400 a year are needed of this housing for a frameless motor inside a robot joint. Depths are from its front face. The steel stator, 120 mm across, lies from 7 to 57 mm, and its leads leave at the rear at 84°. A keyway 4.2 mm wide and 1.5 mm deep runs along its outside at 180°. A bearing of 52 × 7 mm with a 1.2 mm wave spring behind it starts at 59. In front, a plate's 119.8 mm pilot enters 5 mm. The joint's shell has a 142 mm bore and a seat at depth 11. Ten M8 screws on a 164 mm circle and a 6 mm dowel at 198° pass here; two of the screws must hold motor and reducer together outside the shell. Up to 1,140 N m of gear reaction crosses that joint. Behind sit a brake (three M4 on 74 mm), three M4 pillars on 96 mm and a cover centred on 106 mm. The motor's heat must reach the shell.

Stator and bearing must share one axis, so both seats are turned in one chucking from 6061 bar, which also conducts the heat. The part is a cup with an 11 mm flange of 180 mm and walls of 10 to 11 mm.

The stator is shrunk into a bore 0.08 mm smaller than itself. Aluminium grows more than steel, so that grip is gone about 57 K warmer: 0.08 / (120 × 11.6 × 10⁻⁶). An M4 set screw through the wall then keys the stator.

Eight flange holes are clear, and two are tapped to hold the cartridge together. The gear's reaction puts 1,140 / (0.082 × 8) = 1.7 kN on each of the eight.

The back ends at depth 69, with the bearing's seat, the M4 threads and a 6 mm step for the cover. A 14 mm slot, open to the rim, lets the leads go in ahead of the stator.

CAD program (FreeCAD, mm):

```python
"""Shoulder motor carrier. The cup that the stator is shrunk into; its back carries the rear bearing, the brake, the pillars and the end bell.
The stator's leads go ahead of it through the slot in the back.
The front face lies on z = 58, and depth runs toward +z; angles run from +x, anticlockwise as seen from the rear"""

import math
import FreeCAD as App
import Part
from FreeCAD import Vector

GAP = 1  # between two shells that turn on each other
SPIGOT_PLAY = 0.1
SHRINK_FIT = 0.08
BOND = 0.06
DOWEL_PLAY = 0.02
PITCH = {3: 0.5, 4: 0.7, 5: 0.8, 6: 1, 8: 1.25, 10: 1.5, 12: 1.75, 16: 2, 20: 2.5}
CLEAR = {3: 3.4, 4: 4.5, 5: 5.5, 6: 6.6, 8: 9, 10: 11, 12: 13.5}

BEARING_W = 7
SEAL_W = 5
BACK_WALL = 10
WAVE_T = 1.2
STATOR_LOCK = (4, 6)
BELL_LAP = 6
GEAR_DOWEL_AT = 198
GEAR_HOLES = 10
CARTRIDGE_HOLES = (2, 7)
SOCKET_AT = {"port": 36, "motor": 84, "brake": 148, "tube": 180, "encoder": 212, "wrist": 274, "aux": 322}  # degrees round a driver

# Shaft end, brake, encoders and driver, which joints of like size share
bearing = 52
brake_circle = 74
circle = 96  # pillars
screw = 4
bell = 106  # inside the end bell
lead_slot = 14

# A joint stands on z = 0 with its output below, its cap above and its side port toward +x.
depth = 30
disc = 14
gear = 180  # the reducer's flange
gear_h = 68
gear_circle = 164
gear_screw = (8, 40, 25)  # size, length into the shell, length into the carrier
dowel = (6, 40)  # clocks the cartridge: size, length
plate = 7
carrier_flange = 11
carrier = 142
ledge = 14
stator = 120
stator_h = 50

stator_seat = stator - SHRINK_FIT
flange_z = -GAP - depth
out_z = flange_z + disc
gear_z = out_z + gear_h
ledge_z = gear_z + plate + carrier_flange
front_z = gear_z + SEAL_W  # front bearing
stator_z = front_z + BEARING_W + 2
rear_z = stator_z + stator_h + 2  # rear bearing
lead_r = (stator - lead_slot + 1) / 2
back_z = rear_z + BACK_WALL


def polar(r, degrees, z=0):
    return Vector(r * math.cos(math.radians(degrees)), r * math.sin(math.radians(degrees)), z)


def outline(points):
    """A closed face through points (u, v) on the xz plane; a third number is a chamfer there."""
    corners = []
    for k, (u, v, *size) in enumerate(points):
        corner = Vector(u, 0, v)
        if size:
            for near in (points[k - 1], points[(k + 1) % len(points)]):
                side = Vector(near[0], 0, near[1]) - corner
                corners.append(corner + side * (size[0] / side.Length))
        else:
            corners.append(corner)
    return Part.Face(Part.makePolygon(corners + corners[:1]))


def turned(points):
    """Revolves a half section of (diameter, z) points about the z axis."""
    half = outline([(p[0] / 2, *p[1:]) for p in points])
    return half.revolve(Vector(0, 0, 0), Vector(0, 0, 1), 360)


def circle_of(d, count, z=0, start=0):
    """Places on a bolt circle."""
    return [polar(d / 2, start + 360 * k / count, z) for k in range(count)]


def drilled(places, d, depth):
    return [Part.makeCylinder(d / 2, depth, place, Vector(0, 0, -1)) for place in places]


def tapped_blind(places, size, depth):
    """A thread of this depth, with its core hole two pitches deeper and the drill's point."""
    core, end = (size - PITCH[size]) / 2, depth + 2 * PITCH[size]
    hole = turned([(0, 0), (size, 0), (size, -depth), (2 * core, -depth), (2 * core, -end), (0, -end - 0.6 * core)])
    return [hole.translated(place) for place in places]


size = gear_screw[0]
front, land, stop, seat = gear_z + plate, ledge_z + ledge, stator_z + stator_h, rear_z + BEARING_W + WAVE_T
body = turned([(stator_seat, front, 0.8), (gear, front, 0.5), (gear, ledge_z, 0.5), (carrier - SPIGOT_PLAY, ledge_z), (carrier - SPIGOT_PLAY, land - 2),
               (carrier - 2, land), (carrier - 2, back_z - BELL_LAP), (bell - BOND, back_z - BELL_LAP), (bell - BOND, back_z, 0.5), (bearing - 4, back_z),
               (bearing - 4, seat), (bearing, seat), (bearing, rear_z, 0.5), (brake_circle + 7, rear_z), (brake_circle + 7, stop), (stator_seat, stop)])

holes = []
for k, place in enumerate(circle_of(gear_circle, GEAR_HOLES, ledge_z)):
    holes += drilled([place], size if k in CARTRIDGE_HOLES else CLEAR[size], carrier_flange)
holes += drilled(circle_of(brake_circle, 3, back_z, 60), screw, BACK_WALL)
holes += tapped_blind(circle_of(circle, 3, back_z), screw, screw + 3.5)
holes += drilled(circle_of(gear_circle, 1, ledge_z, GEAR_DOWEL_AT), dowel[0] + DOWEL_PLAY, carrier_flange)

# Over the place where the leads leave the stator's end winding, with x outward
r, reach = lead_slot / 2, carrier / 2
slot = Part.Face(Part.Wire([
    Part.Arc(Vector(0, r, 0), Vector(-r, 0, 0), Vector(0, -r, 0)).toShape(),
    Part.LineSegment(Vector(0, -r, 0), Vector(reach, -r, 0)).toShape(),
    Part.LineSegment(Vector(reach, -r, 0), Vector(reach, r, 0)).toShape(),
    Part.LineSegment(Vector(reach, r, 0), Vector(0, r, 0)).toShape(),
])).extrude(Vector(0, 0, back_z - stop + 1))
slot.Placement = App.Placement(polar(lead_r, SOCKET_AT["motor"], stop - 1), App.Rotation(Vector(0, 0, 1), SOCKET_AT["motor"]))
holes.append(slot)

# the set screw that keys the stator once a hot carrier has let go of it
holes.append(Part.makeCylinder(STATOR_LOCK[0] / 2, (carrier - stator) / 2 + 1, Vector(-carrier / 2, 0, stator_z + stator_h - 8), Vector(1, 0, 0)))

result = body.cut(holes)
Part.show(result)
```
